- Head of a gas flowmeter: electronics in front, field terminals behind, sealed from each other. Datum: its centre.
- Neck adapter: M24 x 1.5 stud, 16 mm long, rising from a seat 87 mm below; 24 x 2 mm O-ring on the seat. Sensor leads rise through it to the front.
- Covers: M98 x 1.5, seats 51 mm to front and rear, 95 x 2 mm O-rings; M4 lock screws 56.8 mm below.
- Boards: 80 mm, on three M3 points at 35 mm radius, 2 mm in front and 17.5 mm behind.
- Eight wires cross in epoxy, 30 mm to the right.
- Cable entries: M20 x 1.5, faces 45 mm left and right, 22 mm behind, 37.5 mm up.
- On the left: nameplate 88 x 31 mm, M4 earth screw.
- Load: 150 N sideways, 54 mm up.
- Wet, dusty rooms, -10 to 45 °C, IP65; 3,000 a year.

Two rooms, a neck and two cable bosses in one piece suit die casting in A380 at 3,000 a year. Slides form both rooms and the neck; threads and seats are then machined, and the rest is powder coated, except the earth screw's face, which is masked so that the washer meets bare metal.

- **Dividing wall:** 3.5 mm thick, starting 6 mm behind the centre, so the neck's 9 mm wire hole opens wholly into the front room. The boards' screw holes are blind and leave 3 mm of metal. A cup on the wall holds the epoxy.
- **Barrel:** 104 mm outside, with walls of 4.4 to 5.2 mm behind the threads.
- **Mouths:** 98.4 mm squeezes the covers' O-rings by 15%, behind a 99.5 mm lead-in.
- **Entries:** they fit between the dividing wall and the rear cover's thread. Pads inside lengthen their threads to about 11 mm.
- **Neck:** 34 mm outside. A recess 1.5 mm deep squeezes the O-ring by 25%. There, 150 N x 0.141 m = 21 N m makes 13 MPa.
- **Tag lug:** a 4 mm hole through its middle takes the tag's wire, which a solid lug would leave nowhere to pass. The two die halves core it, so it widens to 4.4 mm at the lug's faces and needs no drilling.

CAD program (build123d, mm):

```python
"""Housing."""

from math import cos, radians, sin
from build123d import *

CUT = Mode.SUBTRACT
FRONT, REAR, LEFT, RIGHT = Rot(90, 0, 0), Rot(0, 0, 180) * Rot(90, 0, 0), Rot(0, -90, 0), Rot(0, 90, 0)
STOCK = 0.6  # on the machined faces of castings
NECK_M, NECK_P = 24, 1.5
ENTRY_M, ENTRY_P = 20, 1.5  # IEC 60423 M20 cable entry
COVER_M, COVER_P = 98, 1.5
SWIVEL_Z = 559
WIREWAY_D = 10
ADAPTER_SEAT = 27
HEAD_Z, BARREL_D, HALF = 673, 104, 51
NECK_D, NECK_END = 34, SWIVEL_Z + ADAPTER_SEAT - HEAD_Z
ENTRY_X, ENTRY_Y, ENTRY_Z, ENTRY_BOSS_D, ENTRY_SPOT_D = 45, 22, 37.5, 30.5, 32
ENTRY_THREAD_L, ENTRY_DEPTH, ENTRY_CORE_END, ENTRY_PAD_X, ENTRY_PAD_Z = 15, 18, 14, 33.5, 25
PAD_X, PAD_L, PAD_H = 53.5, 90, 33
PLATE_HOLES = [(y, z) for y in (-40, 40) for z in (-12, 12)]
EARTH_X, EARTH_Y, EARTH_Z, EARTH_W = 49, 34, -33, 12
LOCK_R, RIB_W = 56.8, 8
LUG_Y, LUG_Z, LUG_D, LUG_T, LUG_HOLE = 26, -75, 22, 6, 4
WALL_Y0, WALL_Y1, ROOM_D, ROOM_FLOOR_D = 6, 9.5, 95.8, 93.6
POST_R, POST_D, POST_H = 35, 8, 8
FRONT_POSTS = [(POST_R * cos(radians(a)), POST_R * sin(radians(a))) for a in (90, 210, 330)]
REAR_POSTS = [(x, -y) for x, y in FRONT_POSTS]
FEED_AT = (-30, 0)
FEED_D = 10
FEED_HOLE = 6
FEED_FLOOR = 7.5
FEED_TOP = 16
FEED_CUP = [(FEED_D, FEED_FLOOR), (FEED_D + 1, FEED_TOP)]
MOUTH_THREAD_L, NECK_THREAD_L = 14, 19
MOUTH_D, MOUTH_L, LEAD_IN_D, LEAD_IN_L = 98.4, 4.6, 99.5, 1.5  # it squeezes the cover's greased O-ring by 15%
MOUTH_IN = [(COVER_M - COVER_P, HALF - MOUTH_THREAD_L - 3), (COVER_M - COVER_P, HALF - MOUTH_THREAD_L), (COVER_M, HALF - MOUTH_THREAD_L),
            (COVER_M, HALF - MOUTH_L), (MOUTH_D, HALF - MOUTH_L), (MOUTH_D, HALF - LEAD_IN_L), (LEAD_IN_D, HALF)]
NECK_SEAT_D, NECK_SEAT_L, NECK_RUN_OUT, NECK_ROOF = 29.5, 1.5, 4, -49.5  # the O-ring is squeezed between faces
NECK_IN = [(NECK_SEAT_D, NECK_END), (NECK_SEAT_D, NECK_END + NECK_SEAT_L), (NECK_M + 0.7, NECK_END + NECK_SEAT_L),
           (NECK_M + 0.7, NECK_END + NECK_RUN_OUT), (NECK_M, NECK_END + NECK_RUN_OUT), (NECK_M, NECK_END + NECK_THREAD_L),
           (NECK_M - NECK_P, NECK_END + NECK_THREAD_L), (NECK_M - NECK_P, NECK_END + NECK_THREAD_L + 3)]
ENTRIES = [Pos(-ENTRY_X, ENTRY_Y, ENTRY_Z) * LEFT, Pos(ENTRY_X, ENTRY_Y, ENTRY_Z) * RIGHT]
LOCKS = [end * Pos(0, -LOCK_R, HALF) for end in (FRONT, REAR)]
POSTS = [FRONT * Pos(*at, POST_H - WALL_Y0) for at in FRONT_POSTS] + [REAR * Pos(*at, WALL_Y1 + POST_H) for at in REAR_POSTS]
PLATE_SCREWS = [Pos(-PAD_X, y, z) * LEFT for y, z in PLATE_HOLES]
EARTH = Pos(-EARTH_X, EARTH_Y, EARTH_Z) * LEFT
TAPPED = {2: (1.6, 3.1, 3.8), 3: (2.5, 7, 8.5), 4: (3.3, 9.2, 10.5)}  # thread: drill, thread's depth, hole's depth


def turned(*steps, mode=Mode.ADD):
    """Revolves (diameter, z) steps about z, at each current location."""
    with BuildPart() as body:
        with BuildSketch(Plane.XZ):
            Polygon((0, steps[0][1]), *[(d / 2, z) for d, z in steps], (0, steps[-1][1]), align=None)
        revolve()
    add(body.part, mode=mode)


def rod(d, z0, z1, mode=Mode.ADD):
    turned((d, z0), (d, z1), mode=mode)


def drafted(sketch, height, draft, mode=Mode.ADD):
    """Raises a sketch along z with draft, at each current location."""
    with BuildPart() as body:
        extrude(sketch, amount=height, taper=draft)
    add(body.part, mode=mode)


def tapped(m, *places):
    drill, thread, depth = TAPPED[m]
    with Locations(*places):
        turned((drill, -depth), (drill, -thread), (m, -thread), (m, 0), mode=CUT)


def room(floor):
    with BuildPart() as hollow:
        turned((ROOM_FLOOR_D, floor), (ROOM_D, HALF + STOCK))
        fillet(hollow.edges().sort_by(Axis.Z)[0], 1.5)
    return hollow.part


def terminal_room():
    with BuildSketch() as pads:  # they carry the entries' threads on inside the barrel
        with Locations((ENTRY_PAD_X, ENTRY_PAD_Z)):
            RectangleRounded(ENTRY_M, ENTRY_M, 2, align=Align.MIN)
        mirror(about=Plane.YZ)
    with BuildPart() as hollow:
        add(room(WALL_Y1))
        with Locations((0, 0, WALL_Y1 - 1)):
            drafted(pads.sketch, MOUTH_IN[0][1] - WALL_Y1 + 0.8, 1, CUT)
    return hollow.part


def housing_casting():
    """Parted on x = 0; slides form the two rooms and the neck's bore."""
    with BuildSketch() as pad:
        RectangleRounded(PAD_H, PAD_L, 1.5)
    with BuildSketch() as earth_boss:
        SlotCenterToCenter(2 * EARTH_W, EARTH_W)
    with BuildPart() as housing:
        Cylinder(BARREL_D / 2, 2 * (HALF + STOCK), rotation=(90, 0, -90))
        rod(NECK_D, NECK_END - STOCK, 0)
        fillet(housing.edges(Select.NEW), 1.2)
        with Locations(*ENTRIES):  # cable bosses
            turned((ENTRY_BOSS_D, -ENTRY_X), (ENTRY_BOSS_D - 1.6, STOCK))
        fillet(housing.edges(Select.NEW), 1.5)
        with Locations(LEFT * Pos(0, 0, PAD_X - 6)):
            drafted(pad.sketch, 6, 3)
        fillet(housing.edges(Select.NEW), 0.8)
        with Locations(EARTH * Pos(EARTH_W, 0, -20)):
            drafted(earth_boss.sketch, 20, 1.5)
        with BuildSketch(Plane.XZ), Locations((0, -LOCK_R + RIB_W / 2)):  # rib for the lock screws
            SlotCenterToCenter(RIB_W, RIB_W, rotation=90)
        extrude(amount=HALF + STOCK, both=True)
        fillet(housing.edges(Select.NEW), 1)
        with Locations(*[Pos(0, LUG_Y, LUG_Z) * side for side in (LEFT, RIGHT)]):  # tag lug
            turned((LUG_D, 0), (LUG_D - 0.4, LUG_T / 2))
            turned((LUG_HOLE, 0), (LUG_HOLE + 0.4, LUG_T / 2), mode=CUT)  # for the tag's wire, cored from both sides
        add([FRONT * room(-WALL_Y0), REAR * terminal_room()], mode=CUT)
        with Locations(*POSTS):
            turned((POST_D + 3, -POST_H), (POST_D + 1, 1 - POST_H), (POST_D, 0))
        with Locations(REAR * Pos(*FEED_AT)):
            turned((FEED_D + 7, WALL_Y1), (FEED_D + 6, FEED_TOP))
            turned((FEED_HOLE, WALL_Y0), (FEED_HOLE + 0.4, FEED_FLOOR), *FEED_CUP, mode=CUT)
        turned((NECK_M - 2.2, NECK_END - STOCK), (NECK_M - 3.6, NECK_ROOF), (WIREWAY_D - 1, NECK_ROOF), (WIREWAY_D - 2, NECK_ROOF + 6), mode=CUT)
        with Locations(EARTH):
            turned((2.5, -8), (3, 0), mode=CUT)
        with Locations(*ENTRIES):
            turned((ENTRY_M - 4.5, ENTRY_CORE_END - ENTRY_X), (ENTRY_M - 2.5, 2), mode=CUT)
    return housing.part


with BuildPart() as housing:
    add(housing_casting())
    Box(2 * BARREL_D, 2 * HALF, -2 * NECK_END, mode=Mode.INTERSECT)
    with Locations(FRONT, REAR):
        turned(*MOUTH_IN, mode=CUT)
    turned(*NECK_IN, mode=CUT)
    with Locations(*ENTRIES):
        turned((ENTRY_M - ENTRY_P, -ENTRY_DEPTH), (ENTRY_M - ENTRY_P, -ENTRY_THREAD_L), (ENTRY_M, -ENTRY_THREAD_L), (ENTRY_M, 0),
               (ENTRY_SPOT_D, 0), (ENTRY_SPOT_D, 10), mode=CUT)
    tapped(4, *LOCKS, EARTH)
    tapped(3, *POSTS)
    tapped(2, *PLATE_SCREWS)

result = housing.part
```
